Four a year are needed of the upright side member that joins a rover's front wall, rear wall, deck and suspension pivot, one on each flank. From the pivot axis, the front wall lies 424 mm ahead with M8 screws at heights of -62, -19, 26 and 58 mm, the rear wall 435 mm behind with M8 screws at 15 and 55, and the deck 70 above with M5 screws 130 and 370 mm ahead and behind; the pivot's boss has a 56 mm spigot and six M6 screws on an 82 mm circle, and on the left flank a socket bracket takes M5 screws 255 and 325 mm ahead, 74 below. Nothing may hang more than 90 mm below the pivot; the rear wall pushes up or down with 2 kN, and the front carries about 20 kg.

The rear load governs: 2 kN either way, 435 mm from the pivot. Screws also enter three edges, so the plate must be thick enough to thread. I mill it from 15 mm 6061-T6, which gives the M8 threads 3.5 mm of wall each side and the boss a true 56 mm bore.

Ahead of the pivot it is 152 mm deep, with three triangular windows that leave diagonals. Behind, nothing needs holding below the axis, so it is 70 mm deep, with two windows between an 18 mm and a 20 mm chord. There, 2 kN x 0.305 m gives about 55 MPa, and the chords' own bending over a 140 mm window about 80 more. The sum is well under the 240 MPa yield.

Window corners of 11 mm suit a 20 mm cutter. Every hole is in both plates, so one shape serves either flank.

The model, in CadQuery:

```python
"""Side plate. Heights (z) count from the ground: the pivot axis is at y = 0, z = 640, and the front lies toward -y. x = 0 is the middle of the thickness."""

import cadquery as cq

PITCH = {2.5: 0.45, 3: 0.5, 4: 0.7, 5: 0.8, 6: 1, 8: 1.25, 10: 1.5}
PIVOT_Z = 640
BOSS_PILOT = 56
BOSS_PCD = 82
NOSE_Y = -440
NOSE_T = 8
FRONT_T = 8
WALL_T = 5
BACK_Y = 440
FLOOR_Z = 558
DECK_Z = 710
FRONT_Y = NOSE_Y + NOSE_T
INSIDE_Y = (FRONT_Y + FRONT_T, BACK_Y - WALL_T)
SIDE_T = 15
NOSE_SCREWS_Z, BACK_SCREWS_Z, DECK_SCREWS_Y = (578, 621, 666, 698), (655, 695), (-370, -130, 130, 370)
CHARGE_AT = (216, -230, 534)


def pm(half, middle=0):
    return (middle - half, middle + half)


def prism(points):
    """A straight prism through the thickness of the plate."""
    return cq.Workplane("YZ", origin=(-SIDE_T / 2, 0, 0)).polyline(points).close().extrude(SIDE_T)


def tap(part, plane, places, d, depth):
    """A blind thread, with the tap drill three pitches deeper."""
    return (
        part.copyWorkplane(plane)
        .pushPoints(places)
        .hole(d, depth)
        .copyWorkplane(plane)
        .pushPoints(places)
        .hole(d - PITCH[d], depth + 3 * PITCH[d])
    )


CHARGE_BRACKET_SCREWS = [(y, FLOOR_Z + 8) for y in pm(35, CHARGE_AT[1] - 60)]

front, back = INSIDE_Y
low, high, tail = FLOOR_Z + 16, DECK_Z - 20, PIVOT_Z

part = (
    prism([(front, FLOOR_Z), (50, FLOOR_Z), (130, tail), (back, tail), (back, DECK_Z), (front, DECK_Z)])
    .edges("|X")
    .edges(cq.selectors.BoxSelector((-SIDE_T, 0, FLOOR_Z - 1), (SIDE_T, 200, tail + 1)))
    .fillet(30)
)

for window in (
    [(-395, low), (-255, low), (-395, high)],
    [(-372, high), (-232, low), (-92, high)],
    [(-210, low), (-66, low), (-66, high)],
):
    part = part.cut(prism(window).edges("|X").fillet(11))
for y0, y1 in ((110, 250), (266, 400)):
    window = [(y0, tail + 18), (y1, tail + 18), (y1, high), (y0, high)]
    part = part.cut(prism(window).edges("|X").fillet(11))

pivot = cq.Workplane("YZ", origin=(SIDE_T / 2, 0, PIVOT_Z))
part = part.copyWorkplane(pivot).hole(BOSS_PILOT)
part = part.copyWorkplane(pivot).polarArray(BOSS_PCD / 2, 0, 360, 6).hole(6)

part = tap(part, cq.Workplane("XZ", origin=(0, front, 0)), [(0, z) for z in NOSE_SCREWS_Z], 8, 18)
part = tap(part, cq.Workplane("ZX", origin=(0, back, 0)), [(z, 0) for z in BACK_SCREWS_Z], 8, 18)
part = tap(part, cq.Workplane("XY", origin=(0, 0, DECK_Z)), [(0, y) for y in DECK_SCREWS_Y], 5, 11)

part = (
    part.copyWorkplane(cq.Workplane("YZ", origin=(SIDE_T / 2, 0, 0)))
    .pushPoints(CHARGE_BRACKET_SCREWS)
    .hole(5)
)

result = part
```
